Two groups of four battery cells are to be connected in series on one face of a drone's pack, by a flat conductor under a soft liner. With x across and y along from the pack's centre, the first group's ends are at (−22.7, −70.3), (0, −70.3), (22.7, −70.3) and (34.05, −50.7) mm; the second group's are at (−34.05, −50.7), (−11.35, −50.7), (11.35, −50.7) and (−45.4, −31). Plus ends have a 9 mm contact; the can's rim round it is the minus pole, and a fish-paper ring of 21 × 10 × 0.4 mm, stuck on before the conductor is laid, keeps the two apart. The total is 150 A, 37.5 A from each cell. A thin balance wire comes through a 3 mm hole at (−50.5, −48) and is soldered there. The neighbouring conductor, at another voltage, starts at the cell at (−22.7, −31), covers 5.5 mm round it and runs on toward +x. Two per pack, 600 a year.

Three of the feeding cells stand in the outer row, and most of the receiving ones in the row behind. If the rows were joined on one side only, at least 112 A would pass through one strip. I close the copper into a ring, joined at both ends. With equal cells the current then divides, and the busiest strip carries about 80 A. At 11 × 0.5 mm that is 15 A/mm² instead of 20.

A short branch reaches the last cell, at (−45.4, −31), and carries only its 37.5 A. A tab 4 mm wide runs to the balance wire; it has no load current, so it can be narrow.

The part is laser-cut from 0.5 mm copper sheet and laser-welded to the cells. The 11 mm strips cover the contacts and leave more than 8 mm to the neighbouring conductor. Between the two rows the ring stays open.

CAD program (CadQuery, mm):

```python
"""Outer link."""

from math import atan2, degrees, hypot, radians, sin
import cadquery as cq

LINK_T = 0.5
CELL_PITCH = 22.7
FRONT_CELLS = [((k - (n - 1) / 2) * CELL_PITCH, -CELL_PITCH * (0.5 + (3 - row) * sin(radians(60)))) for row, n in enumerate((3, 4, 5, 4)) for k in range(n)]
LINK_W = 11
TAB_W = 4
run = [FRONT_CELLS[k] for k in (7, 3, 0, 2, 6, 3)]  # the run of the strip
tab = (FRONT_CELLS[3], (-50.5, -48))

part = cq.Workplane("XY")
for ((x0, y0), (x1, y1)), width in [*[(leg, LINK_W) for leg in zip(run, run[1:])], (tab, TAB_W)]:
    leg = (
        cq.Workplane("XY")
        .center((x0 + x1) / 2, (y0 + y1) / 2)
        .slot2D(hypot(x1 - x0, y1 - y0) + width, width, degrees(atan2(y1 - y0, x1 - x0)))
        .extrude(LINK_T)
    )
    part = part.union(leg) if part.solids().size() else leg

result = part
```
